All supplies of a robot arm enter through one plate at the back of its cast foot. Design that plate; 400 a year.

Measure from the middle of the opening, seen from outside, x right and y up. The opening is 270 x 84 mm, in a flat of 330 x 140 mm with M6 threads at (±148, ±56) and (0, ±56). A 1 mm gasket lies between. Behind the plate a sealed box, 172 x 80 mm outside and 140 x 70 inside, has M5 threads at (±78, ±28).

Three sockets must open into the box. The motor socket has a 140 x 43 flange, needs a 112 x 34 window, and has M4 screws at ±65 and ±16 from its own middle. The data socket is M20x1.5 and 26 across, the signal socket M16x1.5 and 20 across. An M20x1.5 air fitting and an M8 earth stud go beside the box. Plugs are pulled by hand. IP65.

A flat plate of 320 x 136 x 4 mm covers the opening and stays on the machined flat. It is laser cut from S235, with the window and clearance holes in the same cut, then tapped and zinc plated. Steel gives the earth stud a conducting seat.

The 4 mm lets the sockets screw straight into the plate: M20x1.5 gets 2.7 turns, enough for a hand-pulled plug, and no locknuts crowd the box.

The motor socket's window sits 16 mm above the middle. The data and signal sockets lie 22 mm below it, at x = -20 and +20, which leaves 3.5 mm between the data socket and the flange above. The air fitting at (-110, 0) and the earth stud at (110, -20) fall between the box's side at 86 and the opening's edge at 135. Six 6.6 mm holes press the gasket, and four of 5.5 mm hold the box.

The model, in build123d:

```python
"""Connector panel."""

import math
from collections import namedtuple
from build123d import *

STOCK = 3
DRILL_POINT = 140
PITCH = {3: 0.5, 4: 0.7, 5: 0.8, 6: 1, 8: 1.25, 10: 1.5, 12: 1.75, 16: 2, 20: 2.5, 24: 3}  # ISO 261
CLEAR = {3: 3.4, 4: 4.5, 5: 5.5, 6: 6.6, 8: 9, 10: 11, 12: 13.5, 16: 17.5, 20: 22, 24: 25}  # ISO 273
Screw = namedtuple("Screw", "m long")  # class 10.9, torqued; those of the plate, the box and the motor socket get threadlocker, the earth stud none
Stud = namedtuple("Stud", "d high m long pitch", defaults=(None,))  # a round body on a thread
PANEL = (320, 136, 4)
PANEL_SCREW = Screw(6, 16)
PANEL_SCREW_AT = (148, 56)
MOTOR_SOCKET_CUT = (112, 34)
MOTOR_SOCKET_AT = (0, 16)
MOTOR_SOCKET_HOLES = (65, 16)
SOCKET_SCREW = Screw(4, 8)
DATA_SOCKET = Stud(26, 24, 20, 10, 1.5)
TOOL_SOCKET = Stud(20, 16, 16, 10, 1.5)
DATA_SOCKET_AT, TOOL_SOCKET_AT, AIR_INLET_AT = (-20, -22), (20, -22), (-110, 0)
JUNCTION_SCREW = Screw(5, 16)
JUNCTION_SCREW_AT = (78, 28)
EARTH_AT = (110, -20)
EARTH_STUD = Screw(8, 30)
CUT = Mode.SUBTRACT
ASIDE = Mode.PRIVATE
MIDDLE = ((0, 0),)
Facing = namedtuple("Facing", "name plane d high spots", defaults=(STOCK + 1, MIDDLE))
Bore = namedtuple("Bore", "name plane d depth lead spots", defaults=(0, MIDDLE))  # a fit has a lead-in, or None where no cutter reaches
Pocket = namedtuple("Pocket", "name plane long wide r depth")
Slotted = namedtuple("Slotted", "name plane long wide depth")
Reamed = namedtuple("Reamed", "name plane d depth spots chip_room point", defaults=(MIDDLE, 2, DRILL_POINT))
Tapped = namedtuple("Tapped", "name plane d depth spots pitch", defaults=(MIDDLE, None))


def top(x=0, y=0, z=0):
    return Plane((x, y, z), (1, 0, 0), (0, 0, 1))


def corners(x, y):
    return [(x, y), (-x, y), (-x, -y), (x, -y)]


def disc(plane, d, start, end, spots=MIDDLE, mode=Mode.ADD, bore=0):
    with BuildSketch(plane.offset(start)) as sketch:
        with Locations(*spots):
            Circle(d / 2)
            if bore:
                Circle(bore / 2, mode=CUT)
    return extrude(sketch.sketch, end - start, dir=plane.z_dir, mode=mode)


def slab(plane, long, wide, start, end, r=0, spots=MIDDLE, mode=Mode.ADD, taper=0):
    with BuildSketch(plane.offset(start)) as sketch:
        with Locations(*spots):
            RectangleRounded(long, wide, r) if r else Rectangle(long, wide)
    return extrude(sketch.sketch, end - start, dir=plane.z_dir, taper=taper, mode=mode)


def turned(plane, profile, mode=Mode.ADD):
    """Revolves a half section of (radius, height) or (radius, height, corner radius) about the plane's normal."""
    with BuildSketch(Plane(plane.origin, plane.x_dir, -plane.y_dir)) as sketch:
        Polygon(*[p[:2] for p in profile], align=None)
        for r, z, corner in (p for p in profile if len(p) == 3):
            fillet(sketch.vertices().sort_by_distance((r, z, 0))[0], corner)
    return revolve(sketch.sketch, Axis(plane.origin, plane.z_dir), mode=mode)


def pitch_of(hole):
    return hole.pitch or PITCH[hole.d]


def pilot_of(hole):
    """Diameter and full depth of the drill that opens a hole."""
    if isinstance(hole, Tapped):
        return round(hole.d - pitch_of(hole) + 0.01, 1), hole.depth + 2 * pitch_of(hole)
    if isinstance(hole, Reamed):
        return round(hole.d, 1) - 0.25, hole.depth + hole.chip_room
    return hole.d, hole.depth


def half_section(cut):
    r = cut.d / 2
    if isinstance(cut, Facing):
        return [(0, 0), (r, 0), (r, cut.high), (0, cut.high)]
    if isinstance(cut, Bore):
        mouth = [(r, -cut.lead), (r + cut.lead, 0)] if cut.lead else [(r, 0)]
        return [(0, -cut.depth), (r, -cut.depth), *mouth, (0, 0)]
    drill, deep = pilot_of(cut)
    wall = dict.fromkeys([(drill / 2, -deep), (drill / 2, -cut.depth), (r, -cut.depth)])
    return [(0, -deep - drill / 2 / math.tan(math.radians(getattr(cut, "point", DRILL_POINT) / 2))), *wall, (r, 0), (0, 0)]


def machine(cuts):
    """Takes facings, bores, pockets, slots and holes out of the part that is being built."""
    for cut in cuts:
        if isinstance(cut, Pocket):
            slab(cut.plane, cut.long, cut.wide, -cut.depth, 0, cut.r, mode=CUT)
        elif isinstance(cut, Slotted):
            with BuildSketch(cut.plane) as slot:
                SlotOverall(cut.long, cut.wide)
            extrude(slot.sketch, -cut.depth, mode=CUT)
        else:
            tool = turned(Plane.XY, half_section(cut), ASIDE)
            with Locations(*[cut.plane.location * Pos(*spot) for spot in cut.spots]):
                add(tool, mode=CUT)


def port_holes(name, plane, stud, wall, spots=MIDDLE):
    """Holes that are tapped right through a wall."""
    pitch = getattr(stud, "pitch", None)
    return Tapped(name, plane, stud.m, wall + 2 * (pitch or PITCH[stud.m]), spots, pitch)


PANEL_SCREWS = corners(*PANEL_SCREW_AT) + [(0, PANEL_SCREW_AT[1]), (0, -PANEL_SCREW_AT[1])]
MOTOR_SOCKET_SCREWS = [(MOTOR_SOCKET_AT[0] + x, MOTOR_SOCKET_AT[1] + y) for x, y in corners(*MOTOR_SOCKET_HOLES)]
JUNCTION_SCREWS = corners(*JUNCTION_SCREW_AT)


def connector_panel_blank():
    with BuildPart() as panel:
        slab(top(), *PANEL[:2], 0, PANEL[2], 10)
        disc(top(), CLEAR[PANEL_SCREW.m], 0, PANEL[2], PANEL_SCREWS, CUT)
        disc(top(), CLEAR[JUNCTION_SCREW.m], 0, PANEL[2], JUNCTION_SCREWS, CUT)
        slab(top(*MOTOR_SOCKET_AT), *MOTOR_SOCKET_CUT, 0, PANEL[2], 3, mode=CUT)
    return panel.part


def connector_panel_cuts():
    face = top(z=PANEL[2])
    return [port_holes("motor socket", face, SOCKET_SCREW, PANEL[2], MOTOR_SOCKET_SCREWS), port_holes("tool socket", face, TOOL_SOCKET, PANEL[2], [TOOL_SOCKET_AT]),
            port_holes("data socket and air inlet", face, DATA_SOCKET, PANEL[2], [DATA_SOCKET_AT, AIR_INLET_AT]), port_holes("earth stud", face, EARTH_STUD, PANEL[2], [EARTH_AT])]


with BuildPart() as panel:
    add(connector_panel_blank())
    machine(connector_panel_cuts())

result = panel.part
```
